I'd like you to take the joint between a microphone stand thread and a shock mount. Below is a male 5/8-27 UNS thread, which stands 8.5 mm above a flange 17 mm across; the flange's face is your datum. Above is the mount's steel lug, 3 mm thick, with a 7 mm end radius round a 4.2 mm hole. Toward the mount it stays 14 mm wide until 7.6 mm from the hole's centre, then its edges curve in on a 6 mm radius.

The lug must tilt from 15 degrees below level to 107 above, about a horizontal axis that crosses the thread's axis. The microphone, up to 0.7 kg, hangs 60 mm out from that axis, so the joint holds 0.41 N m.

It is tightened by hand with an M4 × 20 wing screw. Under its head come a 0.8 mm washer and a plain spacer, 8 mm in diameter and 10 mm long. 50,000 a year, black, indoors.

A threaded cup with a fork on top suits zinc die casting: one shot gives the shape, and only the threads and the cross hole are cut afterwards.

The cup is 19.5 mm across, with 10.5 mm of 5/8-27 thread for a male end 8.5 mm long. The drill's point ends at 17 mm. Above it come 1.7 mm of floor and 9.3 mm of slot, so that the lug swings clear. That puts the pivot 28 mm above the flange.

Zinc cheeks this thick should not be bent to grip the lug, so the slot is 3.4 mm wide and stays rigid. The near cheek has an 8.3 mm hole that lets the spacer through to press directly on the lug. The lug is squeezed against the far cheek, which is tapped M4 over about 5.4 mm.

The slot is open at the top and both sides, which lets the lug swing up to 107 degrees. Downward the slot's depth sets the limit. At 15 degrees the lug's lower edge reaches 7.6 × sin 15° + 1 × cos 15° + 6 = 8.9 mm below the pivot, so the slot's floor lies 9.3 mm below it, 0.4 mm clear. A slot of 8.5 mm would clear the lug's round end, but the lower edge would strike its floor at about 11.6 degrees. Draft runs up the cup and the fork.

CAD program (CadQuery, mm):

```python
"""Knuckle."""

from math import radians, sin, sqrt
import cadquery as cq

DRAFT = 1
UNS = 15.875
CUP_D, CUP_H, CUP_THREAD, CUP_DRILL, CUP_DEPTH = 19.5, 14, 10.5, 14.95, 12.5
FORK_D, FORK_W, FORK_PIVOT, FORK_PLAY, LUG_T, LUG_R = 16, 14, 28, 0.4, 3, 7
SPACER_HOLE = 8.3


def turned(corners):
    """A body of revolution about z from (radius, z) corners."""
    return cq.Workplane("XZ").polyline(corners).close().revolve(360, (0, 0), (0, 1))


def lean(height, angle=DRAFT):
    return height * sin(radians(angle))


CUP_POINT = CUP_DEPTH + 0.3 * CUP_DRILL

top, floor = FORK_PIVOT + FORK_D / 2, FORK_PIVOT - LUG_R - 2.3  # the floor clears the lug at 15 degrees down

# Fork: a drafted round bar with two flats, rounded over the pivot
flat_y = FORK_W / 2 + lean(FORK_PIVOT - CUP_H)
flat_x = sqrt((FORK_D / 2) ** 2 - flat_y**2)
fork = (
    cq.Workplane("XY", origin=(0, 0, CUP_H))
    .moveTo(-flat_x, -flat_y)
    .lineTo(flat_x, -flat_y)
    .threePointArc((FORK_D / 2, 0), (flat_x, flat_y))
    .lineTo(-flat_x, flat_y)
    .threePointArc((-FORK_D / 2, 0), (-flat_x, -flat_y))
    .close()
    .extrude(top - CUP_H, taper=DRAFT)
)
fork_outline = (
    cq.Workplane("XZ")
    .center(0, FORK_PIVOT - FORK_D)
    .slot2D(3 * FORK_D + 0.2, FORK_D + 0.2, 90)
    .extrude(FORK_D, both=True)
)
fork = fork.intersect(fork_outline)

# Cup, with its shoulder rounded
cup = (
    turned([(0, 0), (CUP_D / 2, 0), (CUP_D / 2 - lean(CUP_H), CUP_H - 1), (FORK_W / 2 - 1, CUP_H + 3), (0, CUP_H + 3)])
    .edges(cq.selectors.RadiusNthSelector(1))
    .fillet(2)
)

# Slot for the lug
lug_slot = (
    cq.Workplane("XY", origin=(0, -FORK_PLAY / 2, floor))
    .rect(2 * FORK_D, LUG_T + FORK_PLAY)
    .extrude(top - floor, taper=-0.55)
)

# Threaded cup bore with its drill point
bore = turned([(0, 0), (UNS / 2, 0), (UNS / 2, CUP_THREAD), (CUP_DRILL / 2, CUP_THREAD), (CUP_DRILL / 2, CUP_DEPTH), (0, CUP_POINT)])

pivot = cq.Workplane("XZ", origin=(0, 0, FORK_PIVOT))
screw_hole = pivot.circle(2).extrude(FORK_D, both=True)  # M4 in the far cheek
spacer_hole = pivot.circle(SPACER_HOLE / 2).extrude(FORK_D)

result = fork.union(cup).cut(lug_slot).cut(bore).cut(screw_hole).cut(spacer_hole)
```
